Side beam that shares a robot's weight between a drive wheel and a rear castor.

- Datum: ground under the drive axle; y rearward, z up.
- Pivot: a Ø38 steel boss at y 128, z 95, welded in.
- Wheel gearbox at y 0, z 80: Ø76 nose, six M6 on Ø92.
- Castor: a Ø102 steel shelf, centred at y 310 and 27 mm outboard of the gearbox's mounting face, top at z 79.94. The wheel trails 20 mm either way. It brings up to 1.2 kN when trailed rearward, and 1.9 kN when trailed forward, in a hard stop.
- A 145 N spring presses down on a cup at y −122, z 82, held by an M6 screw.
- Ø20 rubber stops end the swing at ±2.8°: one below, y −122, face at z 49.35; one above, y −88, face at z 119.
- Gearbox and pivot axes must be parallel.
- Indoor floor; 600 a year.

All the points lie in or near one upright plane, so a flat plate on edge does the job. It is laser cut from 12.7 mm S355, which welds to the boss and the shelf.

The weakest section is at y 257, where the arm steps up onto the shelf and is 26.3 mm high. With the castor trailed rearward the lever is 73 mm: 1,200 × 73 = 88 N m, or about 60 MPa in bending. The castor also stands 27 − 6.35 = 20.65 mm outboard of the plate's middle and twists it, which makes the forward trail the harder case: 1,900 × 33 = 63 N m gives 43 MPa in bending, and 1,900 × 20.65 = 39 N m adds 37 MPa of shear. Together that is √(43² + 3 × 37²), or about 77 MPa, against a yield of 355 MPa.

Round the gearbox the plate swells to Ø110, which leaves 17 mm of ring outside the Ø76 bore and takes the six screws. This bore and its holes are milled after the boss is welded in, since welding would tilt them against the pivot.

The nose is cut to meet the stops at 2.8°: its underside is at z 62.1 over the lower one, and a pad at z 107.95 meets the upper. The spring cup's M6 thread goes straight into the plate's edge.

CAD program (build123d, mm):

```python
"""Rocker arm, drawn flat from the brief's datum: x here is the brief's y (rearward), y is its z (up), and z runs through the plate."""

import math
from build123d import *

def tan(degrees):
    return math.tan(math.radians(degrees))


def polar(radius, degrees):
    return radius * math.cos(math.radians(degrees)), radius * math.sin(math.radians(degrees))


def bolt_circle(diameter, count, start=0):
    return [polar(diameter / 2, start + 360 * k / count) for k in range(count)]


CLEAR = {3: 3.4, 4: 4.5, 5: 5.5, 6: 6.6, 8: 9}  # ISO 273 clearance holes
FLOOR_UNDER = 28
CHASSIS_T = 6.35
FLOOR = FLOOR_UNDER + CHASSIS_T
CASTER_H = 72
DECK_T = 7.94
WHEEL_D = 160
AXLE_Z = WHEEL_D / 2
GEARBOX_SCREWS = bolt_circle(92, 6)
ARM_T = 12.7
GEARBOX_NOSE = 76
PIVOT_Y = 128
PIVOT_Z = 95
BOSS_D = 38
ROCKER_SWING = 2.8
SPRING_Y = -122
NOSE_TOP = 82
CUP_H = 4
SPRING_L = 44
SPRING_TOP = NOSE_TOP + 2 * CUP_H + SPRING_L
BUFFER_D, BUFFER_H, UPPER_BUFFER_Y = 20, 15, -88  # one buffer stands under the spring, the other hangs beside it
NOSE_UNDER = FLOOR + BUFFER_H + (PIVOT_Y - SPRING_Y + BUFFER_D / 2) * tan(ROCKER_SWING)  # the faces that meet them
NOSE_PAD = SPRING_TOP - BUFFER_H - (PIVOT_Y - UPPER_BUFFER_Y + BUFFER_D / 2) * tan(ROCKER_SWING)
ROCKER = [(-140, NOSE_UNDER, 4), (-70, NOSE_UNDER, 10), (-40, 56, 0), (45, 56, 0), (95, 64, 20), (248, 64, 6), (257, CASTER_H + DECK_T, 2),
          (350, CASTER_H + DECK_T, 0), (350, 92, 6), (PIVOT_Y, 126, 100), (30, 112, 0), (-40, NOSE_PAD, 0), (-101, NOSE_PAD, 2), (-101, NOSE_TOP, 3), (-140, NOSE_TOP, 4)]


def outline(corners, inset=0.0):
    """A polygon with rounded corners, drawn in by inset."""
    points = [Vector(x, y) for x, y, _ in corners]
    turns = []
    for k, (_, _, radius) in enumerate(corners):
        come = (points[k] - points[k - 1]).normalized()
        go = (points[(k + 1) % len(points)] - points[k]).normalized()
        half = math.atan2(come.cross(go).Z, come.dot(go)) / 2
        inward = Vector(-come.Y - go.Y, come.X + go.X).normalized()
        corner = points[k] + inward * (inset / math.cos(half))
        r = math.copysign(radius, half) - inset if radius else 0
        turns.append((corner - come * r * math.tan(half), corner + inward * r * (1 / math.cos(half) - 1), corner + go * r * math.tan(half)))
    with BuildSketch() as sketch:
        with BuildLine():
            for k, turn in enumerate(turns):
                Line(turns[k - 1][2], turn[0])
                if corners[k][2]:
                    ThreePointArc(*turn)
        make_face()
    return sketch.sketch


def rocker_outline():
    with BuildSketch() as sketch:
        add(outline(ROCKER))
        with Locations((0, AXLE_Z)):
            Circle(55)
        fillet([v for v in sketch.vertices() if abs(math.hypot(v.X, v.Y - AXLE_Z) - 55) < 0.01], 10)
        with Locations((PIVOT_Y, PIVOT_Z)):
            Circle(BOSS_D / 2 + 0.15, mode=Mode.SUBTRACT)
    return sketch.sketch


with BuildPart() as part:
    extrude(rocker_outline(), ARM_T, dir=(0, 0, 1))
    with Locations((0, AXLE_Z, ARM_T)):
        CounterSinkHole(GEARBOX_NOSE / 2, GEARBOX_NOSE / 2 + 0.5, counter_sink_angle=90)
        with Locations(GEARBOX_SCREWS):
            Hole(CLEAR[6] / 2)
    with Locations(Plane((SPRING_Y, NOSE_TOP, ARM_T / 2), z_dir=(0, 1, 0))):
        Hole(3, 9)

result = part.part
```
